This part clamps the outer ring of a 25 x 37 x 7 mm ball bearing that carries a small robot arm on a vertical axis. The bearing sits 1 mm deep in a flat base, so its top is 6 mm above the surface, and the base offers four M3 threads on a 34 mm square about the axis, with a standoff to go on each screw's end below; the inner ring, 28.8 mm across, and a 28 mm disc on it turn with the arm, and a bracket turns 2 mm above the bearing's top and keeps within 20.7 mm of the axis until it is 4 mm above. When the arm's shoulder drive stalls it tips the bearing with 2.5 N m, which must not lift the ring, and 1,000 are needed a year for indoor use.

Tipping prises at the outer ring with 2.5 / 0.0185 = 135 N, so the clamp must press with several times that. I use a flat ring with four lugs on bare screws. It spans the 5 mm down to the base without spacers, so all the screws' pull reaches the bearing. At 0.15 N m each gives about 250 N, 1,000 N in all.

The ring then bends like a spring, to an estimated 300 MPa. That would yield 5052, so it is 7075-T6, good for about 500, laser cut from 2 mm sheet.

A seat 37 mm wide and 1 mm deep is milled in the underside to centre it. The 35.4 mm bore leaves a 0.8 mm lip on the outer ring and stays well clear of the inner one. The top ends 1 mm above the bearing, 1 mm below the turning bracket. The screws' heads, 5.5 mm wide and 3 mm high, reach past the bracket's underside, but begin 24.0 - 2.75 = 21.3 mm from the axis, so it turns inside them with 0.6 mm to spare.

The model, in build123d:

```python
"""Bearing retainer; z = 0 on its underside, 5 mm above the base's surface. A spring ring, hence of hard alloy: its screws at 0.15 N m press it on the 6805 with 1,000 N, seven times what the shoulder's stall prises, and bend it to 300 of 500 MPa.
They run in the base's own threads, and the standoffs, tightened on them from below with 0.4 N m, lock them there and are clamped to the base without the ring."""

from math import cos, radians, sin
from build123d import *

T = 2.0  # the sheet
M3_CLEAR = 3.4
BEARING_D = 37.0
SEAT_DEPTH = 1.0
RETAINER_D, RETAINER_BORE, LUG_D = 47.0, 35.4, 7.0
BROW_D, BROW_START, BROW_SPAN = 50.0, -114.0, 69.0  # the ring is wider toward -Y
RETAINER_PITCH = 34.0
RETAINER_HOLES = [(i * RETAINER_PITCH / 2, j * RETAINER_PITCH / 2) for i in (-1, 1) for j in (-1, 1)]

with BuildSketch() as brow:
    Circle(BROW_D / 2)
    Polygon((0, 0), *[(BROW_D * cos(radians(a)), BROW_D * sin(radians(a))) for a in (BROW_START, BROW_START + BROW_SPAN)], align=None, mode=Mode.INTERSECT)
with BuildPart() as ring:
    with BuildSketch() as plan:
        Circle(RETAINER_D / 2)
        with Locations(*RETAINER_HOLES):
            Circle(LUG_D / 2)
        fillet([v for v in plan.vertices() if abs(Vector(v).length - RETAINER_D / 2) < 0.01 and abs(v.Y) > 1], 1.5)
        add(brow.sketch)
        with Locations((-RETAINER_D / 2, 0)):  # index tab
            RectangleRounded(4.5, 2.5, 0.6)
        Circle(RETAINER_BORE / 2, mode=Mode.SUBTRACT)
        with Locations(*RETAINER_HOLES):
            Circle(M3_CLEAR / 2, mode=Mode.SUBTRACT)
    extrude(amount=T)
    with BuildSketch():  # seat of the 6805's outer ring
        Circle(BEARING_D / 2)
    extrude(amount=SEAT_DEPTH, mode=Mode.SUBTRACT)

result = ring.part
```
